A user tightens the wheel adjuster of a camera slider with this hand knob, 300 a year. It is fixed on an M6 stud that comes square out of the carriage's front face. A washer and jam nut fill the first 6.8 mm from that face, and 11 mm of stud stands beyond the nut. Beside the stud is a bracket: its near flank is 6.5 mm from the stud's axis and ends 12 mm from the face, and a second part, 23.5 mm from the axis, reaches out to 26.5 mm. Fingers must turn the knob beyond both, with about 1 N m.

The bracket decides the shape. Close to the carriage only 6.5 mm is free beside the axis, so the knob starts as a slim neck of 12 mm diameter, which passes the flank by 0.5 mm. The gripping head begins 29 mm along, or 35.8 mm from the carriage's face. That is 9 mm beyond the bracket's furthest part, so fingertips can close round it.

The head is 26 mm across and 12 mm long. For 1 N m the fingers pull with 1 / 0.013 = 77 N at the rim, which is left cylindrical to take a knurl. Over the last 10 mm the neck flares by 4 mm a side into the head.

The thread runs 13 mm deep for the 11 mm of stud, with a 5 mm drill hole to 17 mm for the tap. Everything is round, so the knob is turned from 6061-T6 bar; the head is faced last.

CAD program (build123d, mm):

```python
"""Clamp knob."""

from math import sqrt
from build123d import *

BREAK = 0.4
TRACK_R = 410
TRACK_W = 56
INNER_R = TRACK_R - TRACK_W / 2
PLATE_FRONT = -72
WHEEL_D = 26
WHEEL_GRIP = 2.2
INNER_AXLE_X = 27.5
AXLE_OFF = WHEEL_D / 2 - WHEEL_GRIP
INNER_AXLE_Y = sqrt((INNER_R - AXLE_OFF) ** 2 - INNER_AXLE_X**2) - TRACK_R
BLOCK_FRONT = -13
STUD_ENTRY = 3
KNOB_D, KNOB_H, KNOB_NECK, KNOB_L, KNOB_EDGE = 26, 12, 12, 41, 0.8
KNOB_FLARE, FLARE_OUT = 10, 4  # over this length the neck widens by so much a side
KNOB_WASHER_T, JAM_NUT_H = 1.6, 5.2
KNOB_STUD = 40
STUD_TIP = INNER_AXLE_Y + BLOCK_FRONT + STUD_ENTRY
KNOB_STUD_IN = KNOB_STUD - (STUD_TIP - PLATE_FRONT) - KNOB_WASHER_T - JAM_NUT_H
FLARE_R = (KNOB_FLARE**2 + FLARE_OUT**2) / FLARE_OUT / 2

under = KNOB_L - KNOB_H
with BuildPart() as knob:
    with BuildSketch(Plane.XZ):
        with BuildLine():
            Polyline((KNOB_NECK / 2, under - KNOB_FLARE), (KNOB_NECK / 2, BREAK), (KNOB_NECK / 2 - BREAK, 0), (0, 0), (0, KNOB_L), (KNOB_D / 2 - KNOB_EDGE, KNOB_L),
                     (KNOB_D / 2, KNOB_L - KNOB_EDGE), (KNOB_D / 2, under + KNOB_EDGE), (KNOB_D / 2 - KNOB_EDGE, under), (KNOB_NECK / 2 + FLARE_OUT, under))
            RadiusArc((KNOB_NECK / 2, under - KNOB_FLARE), (KNOB_NECK / 2 + FLARE_OUT, under), FLARE_R)
        make_face()
    revolve(axis=Axis.Z)
    Hole(6 / 2, KNOB_STUD_IN + 2)
    Hole(5 / 2, KNOB_STUD_IN + 6)

result = knob.part
```
